- Encloses the rear of a robotic mower, and holds its carrying handle and charging contacts.
- Datum: x rearward from the drive axle, y from the middle, z from the lawn. The shell above ends at x 360.
- Deck above: underside at z 160.8, with six 3.5 mm screws at (135, ±137), (235, ±113), (297, ±78).
- Two casters swivel at (285, ±86), each sweeping 59 mm radius up to z 80.
- Blades' circle ends at x 232; fingers stay 80 mm from it.
- Charging tongue: 90 mm wide, makes contact at z 146, enters from behind, not always straight. It meets two contacts, 5 mm high, at (338, ±23), each held by two M3 screws 25 mm apart across the mower. Their wires go up to the deck.
- Load: 82 N at the handle, with the mower hanging nose down.
- Rim at least 50 mm above the lawn. Rain, hose, kerbs.
- 60,000 a year.

The casters shape this part. To clear their sweep the skirt swells into a lobe on each side and draws in between them. It is PP, 3 mm thick, since it knocks against kerbs, and its rim is 59 mm above the lawn.

The handle goes between the casters: a ribbed bar 16 mm high and 71 mm long, which keeps 10 mm from their sweep. Its front is at x 332, 100 mm from the blades' circle, so fingers 20 mm thick stay 80 mm from it, with nothing to spare. With the front at x 323 they would come within 71 mm, 9 mm short. The rim behind the bar draws in only as far as this allows, and ends 11 mm inside the shell's end. Two long ribs, which deepen upward, tie the bar to the port's floor. The 82 N act 93 mm below the deck, which puts about 24 N on each of the end screws.

The port's floor is at 141 mm, so contacts 5 mm high meet the tongue at 146. It is 96 mm wide at the back and flares toward the mouth to guide the tongue in. Small ramps lead the station's strips onto the contacts, and a slot between the poles drains water.

Two slides form the tuck and the handle's ribs.

The part in CadQuery (millimetres):

```python
"""Skirt."""

import math
import cadquery as cq

DRAFT = 0.7
BOSS = 7.5
PILOT = 2.7
SMALL_CLEAR = 3.3
PLAN = [(-215, 0), (-205, 70), (-175, 126), (-134, 168), (-88, 187), (-13, 194), (77, 189), (167, 177), (257, 153), (319, 117), (351, 69), (360, 0)]
BELT_Z, BELT_RISE = 120, 0.1  # the crease round the body
BODY_WALL = 3.2
DECK_Z = 164
DECK_UNDER = DECK_Z - BODY_WALL
SHOULDER_IN = [(-215, 4), (-143, 6), (-13, 15), (117, 10), (267, 8), (360, 4)]
SHOULDER_Z = [(-215, 150), (-143, 156), (117, 167), (267, 170), (360, 171)]
HUMP_X = -7
HUMP_BLEND = 12
ARCH_Z, ARCH_R = 213, 89  # the body's shoulder, where it arches over each drive wheel
HEM = [(-260, 127.5), (-167, 121.5, 24), (-136, 53, 2), (-60, 50, 400), (71, 61, 8), (89, 85, 25), (190, 108, 500), (282, 137, 200), (400, 149)]  # x, z, radius
SKIRT_Z, SKIRT_GAP, SKIRT_STEP, SKIRT_WALL = 59, 7, 1.6, 3
SKIRT_BEAD = [(0, 0.8), (0.06, 0.7), (0.1, 0)]  # along the rim: share of the way to the waist, and how far it stands out
SKIRT_FLARE = [(0, 1.8), (40, 2), (66, 8), (90, 28), (112, 45), (136, 44), (166, 33), (207, 21), (250, 15), (290, 13), (332, 13), (355, 7), (402, 3)]  # by distance from the tail
SKIRT_TUCK, TUCK_RISE = [(0, 7), (42, 10), (60, 6), (80, 0)], [(0, 1), (0.8, 0), (1, 0)]  # between the lobes the rim draws in
SKIRT_SWELL = [(0, 1), (0.12, 0.98), (0.25, 0.82), (0.38, 0.5), (0.5, 0.2), (0.66, 0.04), (1, 0)]  # share of the flare, from rim to waist
SKIRT_CREASES, CREASE_LEAN = (323, 264, 207), 0.45
SKIRT_NOSE = [(124, 58), (112, 61, 12), (98, 68, 14), (84, 70, 3), (83, 82), (125, 170)]
PORT_X, PORT_Z, PORT_HALF, PORT_FLARE, PORT_BLEND = 326, 141, 48, 15, 3  # the charging port
GRIP_X, GRIP_H, GRIP_RIBS, GRIP_PITCH, GRIP_RIB = 332, 16, 13, 5.75, 1.9  # the carrying handle under the tail; its front keeps fingers 80 from the blades
SKIRT_SCREWS = [(135, 137), (135, -137), (235, 113), (235, -113), (297, 78), (297, -78)]
CONTACT_X = 338
CONTACT_Y = 23
CONTACT_L = 14
CONTACT_H = 5
CONTACT_SCREW_Y = 12.5
FAR = 500


def through(table, x):
    """A smooth curve through the table's points that doesn't overshoot them."""
    rates = [(b[1] - a[1]) / (b[0] - a[0]) for a, b in zip(table, table[1:])]
    slopes = [rates[0], *(2 * p * q / (p + q) if p * q > 0 else 0 for p, q in zip(rates, rates[1:])), rates[-1]]
    x = min(max(x, table[0][0]), table[-1][0])
    k = max(i for i in range(len(rates)) if table[i][0] <= x)
    h = table[k + 1][0] - table[k][0]
    t = (x - table[k][0]) / h
    return (1 + 2 * t) * (1 - t) ** 2 * table[k][1] + t * (1 - t) ** 2 * h * slopes[k] + t * t * (3 - 2 * t) * table[k + 1][1] + t * t * (t - 1) * h * slopes[k + 1]


def higher(a, b):
    """The higher of two surfaces, blended where they cross."""
    return (a + b + math.hypot(a - b, HUMP_BLEND)) / 2


def tan(degrees):
    return math.tan(math.radians(degrees))


def figure(workplane, corners):
    """A closed outline on the workplane from its corners (x, y) or (x, y, radius)."""
    points, turns = [cq.Vector(*c[:2]) for c in corners], []
    for k, (point, corner) in enumerate(zip(points, corners)):
        radius = corner[2] if len(corner) > 2 else 0
        if not radius:
            turns.append([point])
            continue
        back, on = (points[k - 1] - point).normalized(), (points[(k + 1) % len(points)] - point).normalized()
        half = back.getAngle(on) / 2
        reach = radius / math.tan(half)
        middle = point + (back + on).normalized() * (radius / math.sin(half) - radius)
        turns.append([point + back * reach, middle, point + on * reach])
    outline = workplane.moveTo(turns[-1][-1].x, turns[-1][-1].y)
    for turn in turns:
        outline = outline.lineTo(turn[0].x, turn[0].y)
        if len(turn) > 1:
            outline = outline.threePointArc(turn[1], turn[2])
    return outline.close()


def both_sides(half):
    return [*half, *((c[0], -c[1], *c[2:]) for c in reversed(half) if c[1])]


def pad(length, width, radius, x=0, y=0):
    return [(x + i * length / 2, y + j * width / 2, radius) for i, j in ((-1, -1), (1, -1), (1, 1), (-1, 1))]


def prism(corners, z0, z1, draft=DRAFT):
    """The figure drawn from z0 to z1; it narrows on the way by the draft."""
    return figure(cq.Workplane("XY", origin=(0, 0, z0)), corners).extrude(z1 - z0, taper=draft)


def pegs(spots, d, z0, z1, draft=DRAFT):
    """Round bosses or core pins, d across at z0, that narrow toward z1."""
    height = abs(z1 - z0)
    peg = cq.Solid.makeCone(d / 2, d / 2 - height * tan(draft), height, cq.Vector(0, 0, z0), cq.Vector(0, 0, z1 - z0))
    return cq.Workplane("XY").pushPoints(spots).eachpoint(lambda spot: peg.moved(spot))


def across(corners):
    """A side view (x, z) drawn through the whole width."""
    return figure(cq.Workplane("XZ", origin=(0, FAR, 0)), corners).extrude(2 * FAR)


def ring_wire(ring, breaks=()):
    edges = []
    for first, last in zip((0, *breaks), (*breaks, len(ring) - 1)):
        run = ring[first : last + 1]
        if len(run) == 2:
            edges.append(cq.Edge.makeLine(*run))
            continue
        start = cq.Vector(0, run[1].y, 0) if first == 0 else (run[1] * 4 - run[0] * 3 - run[2]) * 0.5
        end = cq.Vector(0, -run[-2].y, 0) if last == len(ring) - 1 else (run[-1] * 3 - run[-2] * 4 + run[-3]) * 0.5
        edges.append(cq.Edge.makeSpline(run, tangents=[start, end], parameters=[float(k) for k in range(len(run))], scale=False))
    return cq.Wire.assembleEdges(edges)


def band(*rings, breaks=()):
    """The skin through the rings, on both sides; the loft lists its side faces before its ends."""
    wires = [ring_wire(r, breaks) for r in rings]
    faces = cq.Solid.makeLoft(wires, len(rings) == 2).Faces()[: len(breaks) + 1]
    return [*faces, *(f.mirror("XZ") for f in faces)]


def cap(ring, breaks=()):
    half = ring_wire(ring, breaks)
    return cq.Face.makeFromWires(cq.Wire.assembleEdges([*half.Edges(), *half.mirror("XZ").Edges()]))


def closed(*faces):
    return cq.Solid.makeSolid(cq.Shell.makeShell(list(faces)))


def level(ring, z):
    return [cq.Vector(p.x, p.y, z) for p in ring]


def sunk(rings, depth):
    """The rings moved into the material by depth, mitred at the creases. They run from the foot up and inward."""

    def normal(j, k, i):
        ring, last = rings[j], len(rings[j]) - 1
        along = cq.Vector(0, 1 if i == 0 else -1, 0) if i in (0, last) else ring[i + 1] - ring[i - 1]
        return (rings[k + 1][i] - rings[k][i]).cross(along).normalized()

    moved = []
    for j, ring in enumerate(rings):
        pairs = [(normal(j, max(j - 1, 0), i), normal(j, min(j, len(rings) - 2), i)) for i in range(len(ring))]
        moved.append([p - (a + b) * (depth / (1 + a.dot(b))) for p, (a, b) in zip(ring, pairs)])
    return moved


# the plan; the first half of its length is the right side, from nose to tail
plan_edge = cq.Edge.makeSpline([cq.Vector(*p) for p in both_sides(PLAN)], periodic=True)
plan_half = plan_edge.Length() / 2


def station(share):
    """The point of the plan at this share of the way from nose to tail, and the way inward."""
    point, way = plan_edge.positionAt(share / 2), plan_edge.tangentAt(share / 2)
    return (cq.Vector(point.x, 0, 0), cq.Vector(1 - 2 * share, 0, 0)) if share in (0, 1) else (point, cq.Vector(way.y, -way.x, 0))


def belt_z(x):
    return BELT_Z + BELT_RISE * x


def shoulder_z(x):
    return higher(through(SHOULDER_Z, x), ARCH_Z - (x - HUMP_X) ** 2 / (2 * ARCH_R))


def side_in(x, z):
    """How far the body's side lies inside the plan."""
    rise = z - belt_z(x)
    return rise * tan(1.1) if rise < 0 else through(SHOULDER_IN, x) * rise / (shoulder_z(x) - belt_z(x))


def skirt_point(far, t, out):
    """A point of the skirt, far from the tail along the plan; t runs from 0 at the rim to 1 at the waist, and to 2 at the deck."""
    point, inward = station(1 - far / plan_half)
    waist = min(max(through([c[:2] for c in HEM[4:]], point.x) + 3, 90), PORT_Z)
    if t > 1:
        return point + inward * (side_in(point.x, DECK_UNDER) + SKIRT_GAP + 0.6 - out) + cq.Vector(0, 0, DECK_UNDER)
    flare = 1.2 * (1 - t) + (through(SKIRT_FLARE, far) - 1.2) * through(SKIRT_SWELL, t) - through(SKIRT_TUCK, far) * through(TUCK_RISE, t)
    return point + inward * (SKIRT_GAP - flare - out) + cq.Vector(0, 0, SKIRT_Z + (waist - SKIRT_Z) * t)


def skirt_form(depth):
    """The skirt as one solid, depth under its skin; the skin has three stepped creases a side, and a bead along its rim."""
    front, rings, rim = SKIRT_FLARE[-1][0], [], [(0, 0)] if depth else SKIRT_BEAD
    for t, out in (*rim, (0.1 if depth else 0.15, 0), *((k / 10, 0) for k in range(2, 11)), (2, 0)):
        if depth:
            ring = [skirt_point(front * (1 - k / 36), t, 0) for k in range(37)]
        else:
            ends = [front, *(far - CREASE_LEAN * (skirt_point(far, t, 0).z - SKIRT_Z) for far in SKIRT_CREASES), 0]
            ring, step = [], SKIRT_STEP * (1 - 0.2 * t * t)
            for k, (a, b, count) in enumerate(zip(ends, ends[1:], (6, 5, 5, 20))):
                spots = [a + (b + 1.5 * bool(b) - a) * i / count for i in range(count + 1)]
                ring += [skirt_point(max(far, 0), t, out + step * max(1 - (a - far) / 55, 0) ** 1.5 * bool(k)) for far in spots]
        rings.append(ring)
    if depth:
        rings = sunk([[cq.Vector(ring[0].x - 10, ring[0].y, ring[0].z), *ring] for ring in rings], depth)
        rings = [ring[1:] for ring in rings]
        rings[0], rings[-1] = level(rings[0], SKIRT_Z - 0.5), level(rings[-1], DECK_UNDER - depth)
    breaks = (1,) if depth else (1, 7, 8, 13, 14, 19, 20)
    x = 55 - depth
    rings = [[cq.Vector(x, 0, ring[0].z), cq.Vector(x, ring[0].y, ring[0].z), *ring[1:]] for ring in rings]
    runs = [*(rings[k : k + 2] for k in range(len(rim) - 1)), rings[len(rim) - 1 : -1], rings[-2:]]
    return closed(cap(rings[0], breaks), *(face for run in runs for face in band(*run, breaks=breaks)), cap(rings[-1], breaks))


def port_room(out):
    """The scoop for the charging station's tongue."""
    half, back, mouth = PORT_HALF + out, PORT_X - out, PLAN[-1][0] + 20
    top = both_sides([(mouth, half + 2 + PORT_FLARE), (back - 1, half + 2, 7 + out)])
    room = prism(top, DECK_Z + 2, PORT_Z - out, 5)
    return room.faces("<Z").edges("not >X").fillet(PORT_BLEND + out)


def wire_slot():
    return prism(pad(10, 6, 0, PORT_X - 2), DECK_Z, PORT_Z + 10, 3)


def grip():
    """The carrying handle: a rounded bar of ribs inside the rim, hung from the port's floor by two long ones."""
    low, high, tail = SKIRT_Z + 1, SKIRT_Z + 1 + GRIP_H, PLAN[-1][0]
    reach = GRIP_X - 1 - tail
    thick = GRIP_RIB + (tail - PORT_X - 7) * tan(0.55) * 2
    middle = (tail, 0, (low + high) / 2)
    ribs = cq.Workplane("YZ", origin=middle).rarray(GRIP_PITCH, 1, GRIP_RIBS, 1).rect(thick, GRIP_H + 4).extrude(reach, taper=0.55)
    web = cq.Workplane("YZ", origin=middle).rect(GRIP_PITCH * (GRIP_RIBS - 1), thick).extrude(reach, taper=0.55)
    bar = web.union(ribs).intersect(across([(tail, low - 0.6), (GRIP_X, low, GRIP_H / 2 - 1), (GRIP_X, high, GRIP_H / 2 - 1), (tail, high + 0.6)]))
    hanger = across([(tail, high - 3), (GRIP_X + 5, high - 3), (GRIP_X, PORT_Z - 1), (tail, PORT_Z - 1)])
    long_ribs = (
        cq.Workplane("YZ", origin=(tail, 0, PORT_Z))
        .pushPoints([(CONTACT_Y, 0), (-CONTACT_Y, 0)])
        .rect(thick, 2 * PORT_Z)
        .extrude(reach, taper=0.55)
        .intersect(hanger)
    )
    return bar.union(long_ribs).intersect(skirt_form(SKIRT_WALL / 2))


CONTACTS = [(CONTACT_X, side * CONTACT_Y) for side in (-1, 1)]
CONTACT_SCREWS = [(x, y + side * CONTACT_SCREW_Y) for x, y in CONTACTS for side in (-1, 1)]

opening = both_sides([(40, 172), (118, 172, 5), (118, 126, 8), (232, 102, 30), (290, 84, 20), (303, 50, 6), (PORT_X - 3, 50, 2)])
skirt = (
    cq.Workplane(obj=skirt_form(0))
    .cut(skirt_form(SKIRT_WALL))
    .cut(across([*SKIRT_NOSE, (0, SKIRT_NOSE[-1][1]), (0, 30), (SKIRT_NOSE[0][0], 30)]))
    .union(port_room(SKIRT_WALL).intersect(skirt_form(1)))
    .cut(port_room(0))
)

# top flange and bosses
skirt = (
    skirt.cut(prism(opening, DECK_UNDER - SKIRT_WALL - 0.5, DECK_UNDER + 1, 0))
    .union(pegs(SKIRT_SCREWS, BOSS, DECK_UNDER - 1, DECK_UNDER - 10))
    .cut(pegs(SKIRT_SCREWS, PILOT + 0.1, DECK_UNDER + 0.1, DECK_UNDER - 10.1))
    .union(grip())
)

# in the port: holes for the contacts, ramps that lead the station's strips onto them, and a drain between the poles
holes = cq.Workplane("XY", origin=(0, 0, PORT_Z + 0.1)).pushPoints(CONTACT_SCREWS).circle(SMALL_CLEAR / 2).extrude(-SKIRT_WALL - 0.2)
start = CONTACT_X + CONTACT_L / 2 + 0.3
ramp = across([(start - 1, PORT_Z - 1), (start + 7.3, PORT_Z - 1), (start + 1, PORT_Z + CONTACT_H), (start - 1, PORT_Z + CONTACT_H)])
ramps = (
    cq.Workplane("XY", origin=(0, 0, PORT_Z - 0.5))
    .pushPoints([(start + 3.2, y + side * 3) for _, y in CONTACTS for side in (1, -1)])
    .rect(6.4, 2)
    .extrude(CONTACT_H + 1.5, taper=2)
    .intersect(ramp)
)
drain = prism(pad(CONTACT_L, 4, 1.5, CONTACT_X), PORT_Z + 0.1, PORT_Z - SKIRT_WALL - 0.1, 3)
skirt = skirt.cut(holes).union(ramps).cut(drain).cut(wire_slot())

result = skirt
```
